- Cover over the end of a tractor's side pod, round the foot of an arch leg. Seen from the pod's end, outboard is left.
- Datum: the pod's inner wall, its end, and the seam over the lower covers; (outboard, back, up) in mm.
- The next roof cover starts at 402 back.
- The arch leg comes up through it, from 47 to 394 outboard. At 142 up the leg's front is 279 back, and it leans to the rear.
- M6 fixings meet its outer face at (60, 60, 47), (377, 60, 47), (453, 200, 23) and (16, 210, 45), each square to the surface.
- Two tabs are bonded behind its inner side at the rear edge. They take M6 screws of the next roof cover at (17, 416, 52) and (26, 416, 92).
- Load: 50 N at a fixing, from a hand.
- Sun, washing, -5 to 45 °C, on a steel frame.
- 120 a year; large press tools are ruled out.

For 120 covers a year one cheap mould has to do, so the cowl is vacuum-formed from ABS, 3 mm nominal, then routed, drilled and painted.

The shape is a faceted hump, up to 142 above the seam. Its edges are rounded to R22, so that the sheet thins less at the corners. The steep inner side leans 12°, which lets it leave the mould.

The router trims the rear edge 4 mm short of the next cover. It also cuts a notch for the arch leg, 355 wide and open to the rear, so the cowl slides on from the pod's end with the arch standing.

In the sun the painted skin runs some 20 K hotter than the air, so about 65 °C over a frame at 45 °C. From 20 °C, ABS then grows about 1.5 mm more than steel over 400 mm. The four holes are therefore 8 mm for M6 and leave 1 mm each way, so two fixings together take 2 mm if their screws are centred.

Between the two side fixings, 437 mm apart, the growth runs mostly along the screws, where a hole gives nothing. There the steep sides bend by about 0.8 mm each. Over the 77 mm from the inner fixing up to the roof that strains the 3 mm skin by less than 0.1 %, which ABS bears.

CAD program (CadQuery, mm):

```python
"""Cowl B, in the tractor's axes: the brief's (outboard, back, up) lies at x = -375 - outboard, y = back - 1600, z = 1520 + up.
Its mirror image is built first, at +x."""

import math
import cadquery as cq

WALL = 3
POD_IN = 375
SEAM_Z = 1520
NOSE_Y = 1600
TAPER_Y = 1000
LIP_Y, LIP_R = 1559, 50
FLANK_X = 903
TUCK = 85  # heading of the lower flank
TUCK_FOOT = (876, 940)
ROOF = 170  # heading of the deck
ROOF_EDGE = (835, 1533)
NOSE_KNOTS = [(792, 940, 87), (803, 1130, 84), (862, 1350, 83), (869, 1450, 90), (812, 1522, 159), (660, 1556, 173), (540, 1563, 180), (418, 1555, 186), (POD_IN, 1510, 267)]
HUMP = [((400, -1578, 1548), (800, -1578, 1548), (600, -1350, 1662)),
        ((410, -1350, 1662), (650, -1350, 1662), (410, -1200, 1662)),
        ((640, -1350, 1662), (640, -1200, 1662), (795, -1350, 1642)),
        ((410, -1190, 1662), (780, -1190, 1662), (600, -740, 1565)),
        ((845, -1330, 1520), (845, -1200, 1520), (793, -1330, 1642)),
        ((845, -1380, 1520), (790, -1578, 1520), (793, -1345, 1642)),
        ((845, -1215, 1520), (745, -760, 1520), (793, -1215, 1642)),
        ((381, -1350, 1520), (381, -1200, 1520), (412, -1350, 1662)),
        ((400, -1500, 1470), (800, -1500, 1470), (600, -800, 1470)),
        ((400, -1582, 1500), (700, -1582, 1500), (600, -1578, 1548)),
        ((400, -700, 1500), (700, -700, 1500), (600, -705, 1548))]
DECK_Y, DECK_GAP = 1198, 4
SKIN_HOLE = 8
WALL_TAB_Y, WALL_TAB_Z = (-900, -1390), (1496, 1565)  # tabs tie the next roof cover and this cowl to the pod's inner wall
COWL_SCREW_X, COWL_SCREW_Y = (435, 752), -1540
COWL_SIDE_SCREW = (828, -1400)
ARCH_AT = (0, -1323, 1657)
ARCH_OUT_X, ARCH_IN_X = 769, 422


def step(point, heading, length):
    """The 2D point that lies a length further on a heading."""
    return (point[0] + length * math.cos(math.radians(heading)), point[1] + length * math.sin(math.radians(heading)))


def block(x0, x1, y0, y1, z0, z1):
    return cq.Workplane("XY").box(x1 - x0, y1 - y0, z1 - z0, centered=False).translate((x0, y0, z0))


def peg(at, along, diameter, length, back=0):
    """A cylinder from a point along a direction, begun a little way back."""
    return (
        cq.Workplane(cq.Plane(at, normal=along))
        .workplane(offset=-back)
        .circle(diameter / 2)
        .extrude(length + back)
    )


def facet_planes(facets):
    """The outward plane through each three corners of a convex body."""
    corners = [cq.Vector(p) for facet in facets for p in facet]
    middle = sum(corners, cq.Vector()) * (1 / len(corners))
    planes = []
    for a, b, c in ([cq.Vector(p) for p in facet] for facet in facets):
        normal = (b - a).cross(c - a)
        planes.append(cq.Plane(a, normal=normal if normal.dot(a - middle) > 0 else normal * -1))
    return planes


def faceted(facets, radius, grow=0):
    """A convex body with rounded edges, grown or shrunk all round."""
    core = block(0, 1300, -2000, 1000, 700, 2000)
    for plane in facet_planes(facets):
        core = core.cut(cq.Workplane(plane).workplane(offset=-radius).rect(9000, 9000).extrude(4000))
    shells = core.solids().shell(radius + grow).shells().vals()
    skin = max(shells, key=lambda s: s.Area())
    return cq.Workplane(obj=cq.Solid.makeSolid(skin))


def on_facet(plane, x=None, y=None, z=None):
    """The point of a plane of which two coordinates, y and one other, are known."""
    n, reach = plane.zDir, plane.zDir.dot(plane.origin)
    if x is None:
        return cq.Vector((reach - n.y * y - n.z * z) / n.x, y, z)
    return cq.Vector(x, y, (reach - n.x * x - n.y * y) / n.z)


MID_KNOTS = [(*TUCK_FOOT, TUCK), (*step(TUCK_FOOT, TUCK, 220), TUCK), (FLANK_X, 1320, 90), (FLANK_X, 1450, 90), (*ROOF_EDGE, ROOF),
             (*step(ROOF_EDGE, ROOF, 180), ROOF), (540, 1576, 180), (420, 1562, 192), NOSE_KNOTS[-1]]


def pod_section(y, blend, inset):
    """The pod's outline across y: blend runs from 0 amidships to 1 at the nose."""
    knots = [[m + (n - m) * blend for m, n in zip(mid, nose)] for mid, nose in zip(MID_KNOTS, NOSE_KNOTS)]
    knots = [(step(k, k[2] + 90, inset), k[2]) for k in knots]
    section = cq.Workplane("XZ").workplane(offset=-y).moveTo(*knots[0][0])
    for (a, out), (b, into) in zip(knots, knots[1:]):
        handle = math.dist(a, b) / 3 / math.cos(math.radians(into - out) / 4) ** 2
        section = section.bezier([step(a, out, handle), step(b, into, -handle), b], includeCurrent=True)
    return section.lineTo(knots[-1][0][0] - 20, knots[0][0][1]).close()


def pod_body(inset):
    """The front half of a pod: straight amidships, tapering to the nose, with a rolled lip."""
    taper = [pod_section(-TAPER_Y - (LIP_Y - TAPER_Y) * k / 4, (k / 4) ** 2, inset).val() for k in range(5)]
    lip = [step((0, 0), turn, LIP_R - inset) for turn in range(0, 71, 14)]
    lip = [pod_section(-LIP_Y - ahead, 1, LIP_R - out).val() for out, ahead in lip]
    return (
        pod_section(-TAPER_Y, 0, inset)
        .extrude(-(TAPER_Y + 20))
        .union(cq.Workplane(obj=cq.Solid.makeLoft(taper)))
        .union(cq.Workplane(obj=cq.Solid.makeLoft(lip)))
    )


COWL_FACET = facet_planes(HUMP)[0]
COWL_SCREWS = [on_facet(COWL_FACET, x, y=COWL_SCREW_Y) for x in COWL_SCREW_X]
COWL_SIDE, COWL_INNER = facet_planes(HUMP)[5], facet_planes(HUMP)[7]
COWL_SIDE_SEAT = on_facet(COWL_SIDE, *COWL_SIDE_SCREW)
WALL_TAB_SEATS = [on_facet(COWL_INNER, y=y, z=WALL_TAB_Z[1]) for y in WALL_TAB_Y]


def roof_body(inset):
    return pod_body(inset).union(faceted(HUMP, 22, -inset))


COWL_NOTCH = (
    block(ARCH_IN_X - 4, ARCH_OUT_X + 4, ARCH_AT[1] - 14, -DECK_Y + 50, SEAM_Z, SEAM_Z + 200)
    .edges("|Z")
    .fillet(7)
)


def make_cowl_a():
    footprint = block(300, 1000, -NOSE_Y, -DECK_Y - DECK_GAP, SEAM_Z, SEAM_Z + 200).cut(COWL_NOTCH)
    cowl = roof_body(0).intersect(footprint).cut(roof_body(WALL))
    for at in COWL_SCREWS:
        cowl = cowl.cut(peg(at, COWL_FACET.zDir, SKIN_HOLE, 1, back=5))
    cowl = cowl.cut(peg(COWL_SIDE_SEAT, COWL_SIDE.zDir, SKIN_HOLE, 1, back=5))
    return cowl.cut(peg(WALL_TAB_SEATS[1], COWL_INNER.zDir, SKIN_HOLE, 1, back=5))


result = make_cowl_a().mirror("YZ")
```
